A cotton candy head spins on an upright shaft, and this part drives that shaft from a round belt. Take the shaft's shoulder as zero, heights upward.

The shaft is 13.97 mm across above the shoulder and 15 below it. It has a flat 6 mm from its axis, 8 mm tall, centred at 16. A slip ring body, 36 mm across, stands on our part from height 22. The bearing housing ends at −5.

The belt is 5 mm thick and runs at height 5. It comes from a pulley of 95 mm pitch diameter, 100 mm away, turning at 1,400 rpm. The shaft must turn at 2,900 to 3,200 rpm and take 0.25 N m. The part must come off for service. Quantity: 4,000 a year.

The speed range allows a pitch diameter of 41.6 to 45.9 mm. I take 44, which gives 1,400 × 95 / 44 = 3,020 rpm.

It is turned from 6061-T6 bar in one piece. The belt disc is 49 mm across and 10 thick, with its groove at height 5. The groove is 6 mm wide with a round bottom, and the 5 mm belt rests on that bottom with its centre on the pitch circle.

Above the disc a 30 mm hub rises to height 22, where the slip ring body stands. The bore is reamed to 14 mm, a close sliding fit. An M6 set screw at height 16 bears on the shaft's flat; 0.25 N m at 6 mm is only 42 N there. The hub's 8 mm wall gives that screw its thread.

CAD program (CadQuery, mm):

```python
"""Spindle pulley."""

import cadquery as cq

BELT_D = 5
SPINDLE_PITCH_D = 44
PULLEY_T = 10
PULLEY_HUB_D = 30
PULLEY_H = 22
PULLEY_SCREW = 16
SPINDLE_D = 14


def set_screw_hole(z, thread=6):
    return cq.Workplane("YZ", origin=(0, 0, z)).circle(thread / 2).extrude(PULLEY_HUB_D)


pitch_d = SPINDLE_PITCH_D
bore = SPINDLE_D

groove_r = pitch_d / 2 + BELT_D
groove = (
    cq.Workplane("XZ")
    .center(groove_r, PULLEY_T / 2)
    .slot2D(3 * BELT_D, 1.2 * BELT_D)
    .revolve(360, (-groove_r, 0), (-groove_r, 1))
)

wheel = (
    cq.Workplane("XY")
    .circle((pitch_d + BELT_D) / 2)
    .extrude(PULLEY_T)
    .faces(">Z")
    .workplane()
    .circle(PULLEY_HUB_D / 2)
    .extrude(PULLEY_H - PULLEY_T)
    .faces(">Z")
    .workplane()
    .hole(bore)
    .cut(groove)
    .cut(set_screw_hole(PULLEY_SCREW))
)

result = wheel
```
